A linear axis lies along a frame beam and is held at three places. This part joins the two at each place.

- Below: a beam 40 mm wide with a nut slot for M5 along its centre line.
- Above: the axis profile, 60 mm wide with a flat underside. It has two M4 threads, 10 mm deep, 26 mm either side of the centre line, level with the pad's middle. A straight driver must reach these screws from underneath.
- Sensor leads 2.5 mm thick pass between beam and axis, so the gap must be at least 4 mm.
- Load: up to 170 N down and 244 N along the axis.
- Indoors, with sand about.
- 24 a year.

The axis is wider than the beam, and that settles the fastening. Screws 26 mm from the centre line pass outside the beam's 20 mm half-width. An M4 head, 7 mm across, still clears the beam by 2.5 mm, so the axis can be bolted on from below after the pad is fixed.

The pad is a piece of 6061 flat bar, 68 x 60 x 5 mm, sawn and drilled. Five millimetres lets the leads through.

Two M5 countersunk screws, 22 mm either side of the middle, hold it to the slot nuts. Their heads sink 3.1 mm, so the axis lies flat on the pad. The two outer holes are plain 4.5 mm, and nothing needs a thread.

The part in build123d (millimetres):

```python
"""Axis pad."""

from build123d import *

CLEAR = {3: 3.4, 4: 4.5, 5: 5.5, 6: 6.6, 8: 9}
COUNTERSINK = 2.24  # ISO 10642 head, in screw diameters
PLATE = 5
PAD_L, PAD_SCREW_X = 68, 22
AXIS_W = 60
SOLE_Y = 26
BOTH = (-1, 1)
ON_BASE, HANGING = (Align.CENTER, Align.CENTER, Align.MIN), (Align.CENTER, Align.CENTER, Align.MAX)


def drill(places, d, depth):
    with Locations(*places):
        Cylinder(d / 2, depth, align=HANGING, mode=Mode.SUBTRACT)


def countersink(places, size, depth):
    drill(places, CLEAR[size], depth)
    with Locations(*places):
        Cone(size / 2, COUNTERSINK * size / 2, (COUNTERSINK - 1) * size / 2, align=HANGING, mode=Mode.SUBTRACT)


with BuildPart() as pad:
    Box(PAD_L, AXIS_W, PLATE, align=ON_BASE)
    countersink([(end * PAD_SCREW_X, 0, PLATE) for end in BOTH], 5, PLATE)
    drill([(0, side * SOLE_Y, PLATE) for side in BOTH], CLEAR[4], PLATE)

result = pad.part
```
